A 24 W lamp hangs under a drone's belly, between the four rotors, and this part cools it, carries it and holds its globe. Heights are from the ground. The belly's floor is 1.2 mm thick with its underside at 60.8 mm; it has a 17 mm hole in the middle and four M2 x 6 screws on a 24.2 mm radius.

The lamp board is 54 mm across and 1.6 mm thick, its top face at 50 mm, with M2 x 6 screws at the same four places. Between them goes a 1 mm thermal pad, 44 mm outside and 24 mm inside, to be squeezed to 0.8 mm. A thermistor on the board dims the lamp at 80 °C. Five wires and their plug pass up the middle, and water on the belly's floor mustn't follow them down.

The globe's neck is 60 mm across, with one turn of a 0.9 mm high thread at 3 mm pitch. Its shoulder stops at 42.5 mm, and a 62 x 55 mm sponge ring, 3 mm thick, seals its end. Neighbours leave a radius of 33.5 mm. 10,000 a year.

Fins, posts, a chimney and a skirt all point up or down, so they come out of one die. I cast it in aluminium A380, then turn and tap only the faces that need it.

The 28 fins are 7.9 mm high, long and short in turn so that they don't crowd at the middle. They give about 80 cm² for 24 W. That is little: in still air at 20 °C, at about 10 W/m²K, they shed only some 5 W with the lamp at 80 °C. So on the ground the lamp will have to dim even in mild air, and in hot air it will dim in flight too. Full light at 20 °C needs about 33 W/m²K, if a third of the power leaves as light. Only the rotors' wash can give that, and it is still to be measured in hover.

The 1.6 mm base presses on the pad, and 0.8 mm seats round the lamp's screws set the squeeze. Four posts meet the belly. Their M2 threads run right through, so the same holes take the lamp's screws from below.

A chimney with a 13.5 mm bore lets the plug through. It ends 1.2 mm above the belly's floor, so water stays out. The skirt is turned to 60.4 mm and threaded for the globe, with a relief behind the thread that keeps the seal from dropping out.

CAD program (FreeCAD, mm):

```python
"""Heat sink."""

import math
import FreeCAD as App
import Part
from FreeCAD import Vector

BELLY_Z = 60.8
GLOBE = ((0, 6.2), (16, 6.8), (29, 9.8), (38, 15.5), (41.5, 24), (39.5, 32), (34.8, 39), (33, 42.5))
SINK_R, SKIRT_Z = GLOBE[-1]  # only the outside of a blown neck is exact, so it goes into a skirt of the heat sink and its shoulder stops there
GLOBE_NECK_D = 60
NECK_PITCH = 3
NECK_RELIEF = 3.15
THREAD_H, THREAD_CREST, THREAD_ANGLE, THREAD_PLAY = 0.9, 0.7, 60, 0.2
THREAD_Z = SKIRT_Z + 0.9  # where the globe's thread begins
SINK_Z, SINK_TOP, FIN_COUNT, FIN_T = 50.8, 52.4, 28, 1.9
FIN_FROM, FIN_DRAFT = (11.5, 18), 3  # long and short fins in turn
SINK_STOCK, SINK_SCREW_R = 0.4, 24.2
CHIMNEY_D = 16.5
CHIMNEY_BORE = 13.5
CHIMNEY_TOP = 63.2
THERMAL_T = 1
LAMP_Z = SINK_Z - 0.8 * THERMAL_T  # the pad is squeezed by a fifth
SEAL_Z = LAMP_Z - 0.2
SEAL_BORE = 55


def polar(radius, angle, z=0, aside=0):
    a = math.radians(angle)
    return Vector(radius * math.cos(a) - aside * math.sin(a), radius * math.sin(a) + aside * math.cos(a), z)


def outline(*points):
    """A closed wire through points (x, z) on the XZ plane."""
    return Part.makePolygon([Vector(x, 0, z) for x, z in points + points[:1]])


def turned(*points):
    """The solid of revolution about Z with the section points (radius, z)."""
    return Part.Face(outline(*points)).revolve(Vector(0, 0, 0), Vector(0, 0, 1), 360)


def patch(x0, x1, width, z, angle=0):
    """A level rectangle from x0 to x1 along the direction angle."""
    corners = [polar(x, angle, z, s * width / 2) for x, s in ((x0, -1), (x1, -1), (x1, 1), (x0, 1))]
    return Part.makePolygon(corners + corners[:1])


def fin(x0, x1, width, z, height, angle):
    """A fin that stands on a patch and has draft on all sides."""
    inset = height * math.tan(math.radians(FIN_DRAFT))
    foot = patch(x0, x1, width, z, angle)
    top = patch(x0 + inset, x1 - inset, width - 2 * inset, z + height, angle)
    return Part.makeLoft([foot, top], True, True)


def thread_turn(z, root, crest, tip):
    """One right-hand turn of the neck's thread, from the height z on the +y side: a ridge from the radius root to crest, where it is tip wide."""
    foot = tip + 2 * (crest - root) * math.tan(math.radians(THREAD_ANGLE / 2))
    profile = outline((root, -foot / 2), (crest, -tip / 2), (crest, tip / 2), (root, foot / 2))
    turn = Part.makeHelix(NECK_PITCH, NECK_PITCH, crest).makePipeShell([profile], True, True)
    turn.rotate(Vector(0, 0, 0), Vector(0, 0, 1), 90)
    turn.translate(Vector(0, 0, z))
    return turn


NECK_CORE = GLOBE_NECK_D + 2 * THREAD_PLAY  # the skirt's bore
GROOVE_D, GROOVE_TIP = NECK_CORE + 2 * THREAD_H, THREAD_CREST + THREAD_PLAY
GROOVE_Z, RELIEF_D = THREAD_Z + THREAD_PLAY, GROOVE_D + 0.4  # the seal keeps the lower flanks together


def heat_sink_casting():
    bore, land, end, core = CHIMNEY_BORE / 2, SEAL_BORE / 2, SKIRT_Z - SINK_STOCK, NECK_CORE / 2 - SINK_STOCK
    body = turned((bore + 0.6, SINK_Z), (land - 0.1, SINK_Z), (land, SEAL_Z - SINK_STOCK), (core - 0.4, SEAL_Z - SINK_STOCK), (core, end), (SINK_R - 0.25, end), (SINK_R, SINK_Z),
                  (SINK_R - 0.05, SINK_TOP), (CHIMNEY_D / 2 + 0.5, SINK_TOP), (CHIMNEY_D / 2 - 0.1, CHIMNEY_TOP), (bore, CHIMNEY_TOP))
    parts = []
    for k in range(FIN_COUNT):
        parts.append(fin(FIN_FROM[k % 2], SINK_R - 0.2, FIN_T, SINK_TOP, BELLY_Z - SINK_TOP - 0.5, 360 * k / FIN_COUNT))
    for angle in (0, 90, 180, 270):
        parts.append(Part.makeCone(2.7, 2.25, BELLY_Z - SINK_TOP, polar(SINK_SCREW_R, angle, SINK_TOP)))
        # seats for the lamp board
        parts.append(Part.makeCone(2, 2.1, SINK_Z - LAMP_Z, polar(SINK_SCREW_R, angle, LAMP_Z)))
    return body.multiFuse(parts).removeSplitter()


sink = heat_sink_casting()

# the skirt is faced, and turned for the globe's thread and the seal
sink = sink.cut(turned((SEAL_BORE / 2 - 0.5, SEAL_Z), (SEAL_BORE / 2 - 0.5, SKIRT_Z - 1), (SINK_R + 1, SKIRT_Z - 1), (SINK_R + 1, SKIRT_Z), (NECK_CORE / 2, SKIRT_Z),
                       (NECK_CORE / 2, SEAL_Z - NECK_RELIEF), (RELIEF_D / 2, SEAL_Z - NECK_RELIEF), (RELIEF_D / 2, SEAL_Z)))
above = Part.makeBox(80, 80, 10, Vector(-40, -40, SEAL_Z - 1))
for k in (-1, 0, 1):
    groove = thread_turn(GROOVE_Z + k * NECK_PITCH, NECK_CORE / 2 - 0.1, GROOVE_D / 2, GROOVE_TIP)
    sink = sink.cut(groove.cut(above))
for angle in (0, 90, 180, 270):
    sink = sink.cut(Part.makeCylinder(1, BELLY_Z - LAMP_Z, polar(SINK_SCREW_R, angle, LAMP_Z)))

result = sink.removeSplitter()
Part.show(result)
```
